Inside the right wall of an instrument's hood, one plate carries the fixed pivots of a lifting door. It stands upright, its outer face 25 mm from the wall, and the moving links run in that gap.

Positions are x forward from the hood's rear face and z up from the deck:
- Link pivots, M5 screws: (188, 392) and (261, 384).
- Bell crank pivot, M5: (149, 257).
- Gas spring's upper end, M4: (44, 390).
- Hood studs, M5, with 25 mm spacers: (80, 382), (160, 298) and (227, 392).
- The hood's 1.5 mm rear flange has an M4 screw at z 376, 40.5 mm from the wall.
- The hood's roof is at z 408.

The gas spring pushes with 250 N. With the door shut, the crank pivot takes about 560 N downwards, 9.8 mm out from the plate, where the spring and the push link act. Its screw clamps the bronze sleeve that the crank turns on against the plate; the sleeve's collar is 20 mm across. It's used many times a day, indoors. 200 a year.

Seven points and a flange have to stay in fixed relation, which suits one laser-cut plate with a single bend. I choose 4 mm S235, blackened. The crank pivot presses on its thread with 560 / (5 × 4) = 28 MPa on average, which steel bears easily. But the load also tips the pivot, with 560 × 9.8 = 5500 N mm. The thread alone would not stand that: its ends would see at least 6 × 5500 / (5 × 4²) = 410 MPa, and S235 yields at 235. The sleeve's collar has to take it, and tipping over the collar's edge pulls on the screw with 5500 / 10 = 550 N. Tightened to 5 N m, the screw clamps with about 5 / (0.2 × 0.005) = 5000 N, so the pivot holds as long as the screw stays tight. It goes in with thread lock.

The outline follows the points. An arm along the top, from x = 1.5 to 272 and 40 mm high at the rear, joins the spring's end, the two link pivots and two of the studs. A slanting leg runs down past the third stud to the crank pivot. The top edge is at z = 402, 6 mm below the roof.

At the rear, a 25 mm flange turns away from the wall and lies against the hood's own flange. Its M4 thread takes the screw from outside and ties down the end that the gas spring pushes on.

Pivot holes are threaded in the plate itself; the stud holes are 5.5 mm, so the plate slips on. The threads are cut after the laser, in a jig.

CAD program (FreeCAD, mm):

```python
"""Right hinge plate. x runs forward from the hood's rear face and z up from the deck; y runs to the right, with the right wall's inner face at y = 773.5."""

import math
import FreeCAD as App
import Part
from FreeCAD import Vector

FRONT = Vector(1, 0, 0)
RIGHT = Vector(0, 1, 0)
UP = Vector(0, 0, 1)
CLEAR = {2: 2.4, 2.5: 2.9, 3: 3.4, 4: 4.5, 5: 5.5}


def turned(point, centre, angle):
    v = App.Rotation(UP, angle).multVec(Vector(*point) - Vector(*centre)) + Vector(*centre)
    return v.x, v.y


WIDTH = 775
SHEET = 1.5
HOOD_Y = 202
MID = (HOOD_Y + WIDTH) / 2
HALF = WIDTH - MID
TAB_SCREWS = [(0, y, 376) for y in (MID - (HALF - 42), MID + (HALF - 42))]
MAIN_LINK, GUIDE_LINK = [(188, 392), (179, 184), (348, 241)], [(261, 384), (195, 289), (369, 291)]
MAIN_W = 24
SWING = 66
HINGE_GAP = 25
HINGE_T = 4
SPACER_D = 10
MAIN_WAY = math.degrees(math.atan2(MAIN_LINK[1][1] - MAIN_LINK[0][1], MAIN_LINK[1][0] - MAIN_LINK[0][0]))
CRANK = 149, 257  # the gas spring stands behind the plate, and lifts the main link through a bell crank and a push link
STRUT_TOP = (44, 390)
OPEN_STOP = turned((MAIN_LINK[0][0] + 35, MAIN_LINK[0][1] + (MAIN_W + SPACER_D) / 2), MAIN_LINK[0], MAIN_WAY + SWING)
HINGE_STUDS = [OPEN_STOP, (80, 382), (160, 298)]
HINGE_OUTLINE = [(150, 204), (172, 198), (272, 312), (272, 402), (20, 402), (20, 362), (196, 362), (138, 292), (134, 250)]


def holes(points, d, depth, way):
    """Cylinders that run from points in the given way."""
    return [Part.makeCylinder(d / 2, depth, p, way) for p in points]


def outline(points, radii):
    """A polygon face, with the corners in radii (index: radius) rounded."""
    corners = []
    for k, p in enumerate(points):
        if k not in radii:
            corners.append((p, p, p))
            continue
        r = radii[k]
        u = (points[k - 1] - p).normalize()
        v = (points[(k + 1) % len(points)] - p).normalize()
        half = u.getAngle(v) / 2
        setback = r / math.tan(half)
        middle = p + (u + v).normalize() * (r / math.sin(half) - r)
        corners.append((p + u * setback, middle, p + v * setback))
    edges = []
    for k, (start, middle, end) in enumerate(corners):
        if k in radii:
            edges.append(Part.Arc(start, middle, end).toShape())
        edges.append(Part.LineSegment(end, corners[(k + 1) % len(corners)][0]).toShape())
    return Part.Face(Part.Wire(edges))


def make_left_hinge_plate():
    y = HOOD_Y + SHEET + HINGE_GAP
    web = outline([Vector(x, y, z) for x, z in HINGE_OUTLINE], {k: 6 for k in (0, 1, 2, 3, 6, 7, 8)})
    plate = web.extrude(RIGHT * HINGE_T)

    # flange, bent to an inner radius of the plate's own thickness
    low, high = HINGE_OUTLINE[5][1], HINGE_OUTLINE[4][1]
    back = SHEET + HINGE_T
    bend = [(SHEET, y + 25), (SHEET, y), (40, y), (40, y + HINGE_T), (back, y + HINGE_T), (back, y + 25)]
    flange = outline([Vector(px, py, low) for px, py in bend], {1: 2 * HINGE_T, 4: HINGE_T})
    plate = plate.fuse(flange.extrude(UP * (high - low))).removeSplitter()

    cutters = []
    for spots, d in ((HINGE_STUDS, CLEAR[5]), ((MAIN_LINK[0], GUIDE_LINK[0], CRANK), 5), ([STRUT_TOP], 4)):
        cutters += holes([Vector(x, y, z) for x, z in spots], d, HINGE_T, RIGHT)
    cutters += holes([Vector(*p) + FRONT * SHEET for p in TAB_SCREWS[:1]], 4, HINGE_T, FRONT)
    return plate.cut(cutters)


part = make_left_hinge_plate()

result = part.mirror(Vector(0, MID, 0), RIGHT)
Part.show(result)
```
